At the end of a long, light arm, a hand closes round an asparagus spear, 8 to 20 thick, and cuts it. Design the driven jaw. Every gram here costs shoulder torque. Thirty a year; wet plants, washed often.

Datum: the servo's axis and its middle plane. The servo has a disc on each end, with faces at ±19; the upper one drives, the lower one is an idler and turns freely. Each disc is 20.5 in diameter, with a boss 8 across and 2 high, and M2 threads on a 16 circle, 45° apart.

The other jaw turns on a parallel axis 24 away and must mirror this one, driven by it. They meet midway and open 60° each. The spear stands 32 ahead of the axes.

Two foam lips, 6 thick, are glued inside at ±16. A 1 mm blade sits with its top 28.1 below the middle plane, on screws 22 and 38 ahead and 15.5 out from the meeting line.

The servo stalls at 4.1 N m, half of which goes on to the other jaw.

Fork, gears and cup in one piece save every joint and screw between them. Printed in PA12 powder, the part needs no mould and weighs little.

Two legs, 6.9 thick, slide over the servo's discs with 0.1 of play. Slots open to the rear lead the bosses in and centre the jaw, and three screws a side hold it.

Both legs carry gear teeth of module 2, twelve to the full round, which gives the 24 between axes. Only a sector is toothed; the rest is a plain hub. Half of 4.1 N m on a 12 mm radius is 171 N. Only the upper disc drives, and the thin cup between the legs gives, so the upper teeth may take nearly all of it: up to 45 MPa at the tooth root, close to the 48 or so at which the nylon breaks. The servo's torque must therefore be limited to 3 N m in its controller before the jaw is used; that leaves at most 33 MPa, about two thirds of what the nylon bears. It also costs cutting force: on a 20 mm spear the lips take 0.4 N m of the servo's torque, and each blade then presses with 41 N instead of 58. Whether that still cuts the thickest spears must be tried; if not, the upper teeth of both jaws must be made 9.5 thick, outward, to bear the full torque at the same stress.

The cup reaches from 18 to 52 ahead and 19 outward, plus a raised panel of 1.2. Its wall is otherwise 3 thick; it is hollow and open to the rear, with its outer front corner rounded to 13. Below, a ledge 7 wide takes the blade.

The part in CadQuery (millimetres):

```python
"""Right jaw."""

import math
import cadquery as cq

RIGHT, LEFT = SIDES = (-1, 1)
CLEAR = {2: 2.4, 2.5: 2.9, 3: 3.4, 4: 4.5, 5: 5.5, 6: 6.6, 8: 9, 10: 11}
SMALL = dict(w=28.5, l=46.5, t=34, top=11.25, horn=20.5, rise=2, boss=8, pcd=16, m=2, frame=24, gap=4, face_y=10, side_z=10, side_x=(-10, -28))
JAW_SCREWS = (-90, -45, 0)
HORN_BOSS_H = 2
BOSS_PLAY = 0.2
JAW_M = 2
JAW_TEETH = 12
JAW_PRESSURE = 25
JAW_BACKLASH = 0.2
JAW_Y = JAW_M * JAW_TEETH / 2
JAW_PLAY, JAW_GEAR_W, JAW_SINK, JAW_SINK_D, JAW_SECTOR = 0.1, 7, 1, 5.5, {RIGHT: (60, 180), LEFT: (45, 195)}
JAW_INNER, JAW_OUTER = (SMALL["t"] / 2 + SMALL["rise"] + z for z in (JAW_PLAY, JAW_GEAR_W))
CUP_X = (18, 52)
CUP_W = 19
CUP_R = 13
CUP_WALL = 3
CUP_PANEL = 1.2
CUP_PANEL_Z = (-14, 17)
JAW_ARM = [(0, JAW_Y), (8, 5), (22, CUP_W - CUP_WALL), (22, CUP_W), (0, CUP_W)]
BLADE_X = (12, 54)
BLADE_SEAT = {RIGHT: 2.1, LEFT: 0.6}
LEDGE = 12
BLADE_SCREWS = [(x, (LEDGE + CUP_W) / 2) for x in (22, 38)]


def circle(d, angles):
    return [(d / 2 * math.cos(math.radians(a)), d / 2 * math.sin(math.radians(a))) for a in angles]


def prism(points, z0, z1):
    return cq.Workplane("XY", origin=(0, 0, z0)).polyline(points).close().extrude(z1 - z0)


def drill(points, z, d, depth):
    """Holes' tools, from z on by depth."""
    return cq.Workplane("XY", origin=(0, 0, z)).pushPoints(points).circle(d / 2).extrude(depth)


def spur_gear(module, teeth, backlash, z0, z1, addendum=1, dedendum=1.25, pressure=20):
    """Involute teeth, one of them on +x; under the base circle the root is fully round."""
    pitch = module * teeth / 2
    base, root, tip = pitch * math.cos(math.radians(pressure)), pitch - dedendum * module, pitch + addendum * module
    involute = lambda r: math.sqrt(max((r / base) ** 2 - 1, 0)) - math.acos(min(base / r, 1))
    half = lambda r: math.degrees((math.pi * module / 2 - backlash) / (2 * pitch) + involute(pitch) - involute(r))
    radii = [max(base, root) + (tip - max(base, root)) * k / 4 for k in range(5)]
    point = lambda r, a: circle(2 * r, [a])[0]
    gear = cq.Workplane("XY", origin=(0, 0, z0)).moveTo(*point(radii[0], -half(radii[0])))
    for k in range(teeth):
        a = 360 * k / teeth
        gear = (
            gear.spline([point(r, a - half(r)) for r in radii[1:]], includeCurrent=True)
            .threePointArc(point(tip, a), point(tip, a + half(tip)))
            .spline([point(r, a + half(r)) for r in radii[-2::-1]], includeCurrent=True)
            .threePointArc(point(root, a + 180 / teeth), point(radii[0], a + 360 / teeth - half(radii[0])))
        )
    return gear.close().extrude(z1 - z0)


def boss_slot(s, mouth, h):
    """Leads a horn's boss in from -x, and centres it."""
    r = (s["boss"] + BOSS_PLAY) / 2
    lead = [(0, r), (2 - mouth, r), (-mouth, r + 1), (-mouth, -r - 1), (2 - mouth, -r), (0, -r)]
    return cq.Workplane("XY").circle(r).extrude(h, both=True).union(prism(lead, -h, h))


def on_jaw(side, points):
    """From an outline's x and y to the jaw's own coordinates, whose z is its pivot."""
    return [(x, side * (y - JAW_Y)) for x, y in points]


def cup(side, z0, z1, grow, rear=CUP_X[0], parting=0):
    """Round at its front outer corner."""
    front, back = CUP_X[1] + grow, CUP_W + grow
    corners = on_jaw(side, [(rear, parting), (front, parting), (front, back), (rear, back)])
    return prism(corners, z0, z1).edges("|Z and >X and <Y").fillet(CUP_R + grow)


def jaw_gear(side, z0, z1):
    """Teeth where the jaws mesh, and a hub for the rest of the round."""
    first, last = JAW_SECTOR[side]
    sector = prism([(0, 0), *circle(4 * JAW_Y, [-side * (first + (last - first) * k / 3) for k in range(4)])], z0, z1)
    teeth = (
        spur_gear(JAW_M, JAW_TEETH, JAW_BACKLASH, z0, z1, 0.9, 1.15, JAW_PRESSURE)
        .rotate((0, 0, 0), (0, 0, 1), 180 / JAW_TEETH)
        .intersect(sector)
    )
    hub = cq.Workplane("XY", origin=(0, 0, z0)).circle(JAW_Y).extrude(z1 - z0)
    return hub.cut(sector).union(teeth)


side = RIGHT

top, low, (z0, z1) = JAW_OUTER, -JAW_OUTER - BLADE_SEAT[side], CUP_PANEL_Z
jaw = (
    cup(side, -top, top, 0)
    .union(cup(side, z0, z1, CUP_PANEL, CUP_X[0] + CUP_WALL, CUP_WALL))
    .cut(cup(side, -top, top, -CUP_WALL))
)

ledge = on_jaw(side, [(BLADE_X[0], 0), (BLADE_X[1], 0), (BLADE_X[1], LEDGE), (BLADE_X[0], LEDGE)])
jaw = jaw.union(cup(side, low, -JAW_INNER, 0).cut(prism(ledge, low, -JAW_INNER)))

for a, b in ((-top, -JAW_INNER), (JAW_INNER, top)):
    jaw = jaw.union(jaw_gear(side, a, b)).union(prism(on_jaw(side, JAW_ARM), a, b))

jaw = jaw.cut(drill(on_jaw(side, BLADE_SCREWS), low, 1.7, 6.5))
screws = circle(SMALL["pcd"], JAW_SCREWS)
for s in SIDES:
    jaw = jaw.cut(drill(screws, s * top, CLEAR[2], -s * JAW_GEAR_W))
    jaw = jaw.cut(drill(screws, s * top, JAW_SINK_D, -s * JAW_SINK))
jaw = jaw.cut(boss_slot(SMALL, JAW_Y + JAW_M, JAW_INNER + HORN_BOSS_H))

result = jaw
```
